- Keeps a stack of ten paper espresso cups in place on the deck of a moving robot. The cups stand mouth down and are lifted off by guests.
- Cup: 48.6 mm across inside the mouth for the first 9 mm, then narrowing to 38 mm at a height of 56 mm. The rim is 54 mm across and rests on the deck.
- The stack is 136 mm high and weighs 30 g. It must not slide or topple when the robot brakes or crosses a sill.
- Deck: a 1 mm stainless skin with a 4.5 mm hole over a 6 mm aluminium plate with an M4 thread.
- It touches the inside of cups, so it must wipe clean and not rust.
- 20 a year.

The cup's mouth is the best thing to hold, as it is the widest part and lies on the deck. The peg is therefore a round plug, 48 mm across for its first 8 mm, which leaves the rim 0.3 mm of play all round.

Above that it tapers to 42 mm at a height of 24 mm. The cup narrows too, to about 45 mm there, so the peg never jams in it, and the taper guides a new stack down. At 24 mm it is tall enough to stop a tilting stack, and short enough for a cup to come off with a small lift.

Acetal turns cleanly, takes up hardly any water and slides well on paper. The peg is turned and drilled on the end of a bar in one chucking, then parted off. One M4 screw goes through a 4.5 mm bore into the deck plate. A round peg may turn on it without harm.

CAD program (FreeCAD, mm):

```python
"""Cup peg."""

import FreeCAD as App
import Part
from FreeCAD import Vector

CLEAR = {3: 3.4, 4: 4.5, 5: 5.5, 6: 6.6, 8: 9}  # ISO 273 medium


def turned(profile):
    """Revolves the corners (radius, height) about the Z axis."""
    points = [Vector(r, 0, z) for r, z in profile]
    section = Part.Face(Part.makePolygon(points + points[:1]))
    return section.revolve(Vector(0, 0, 0), Vector(0, 0, 1), 360)


CUP_PEG = [(CLEAR[4] / 2, 0), (24, 0), (24, 8), (21, 24), (CLEAR[4] / 2, 24)]

piece = turned(CUP_PEG)

result = piece
Part.show(result)
```
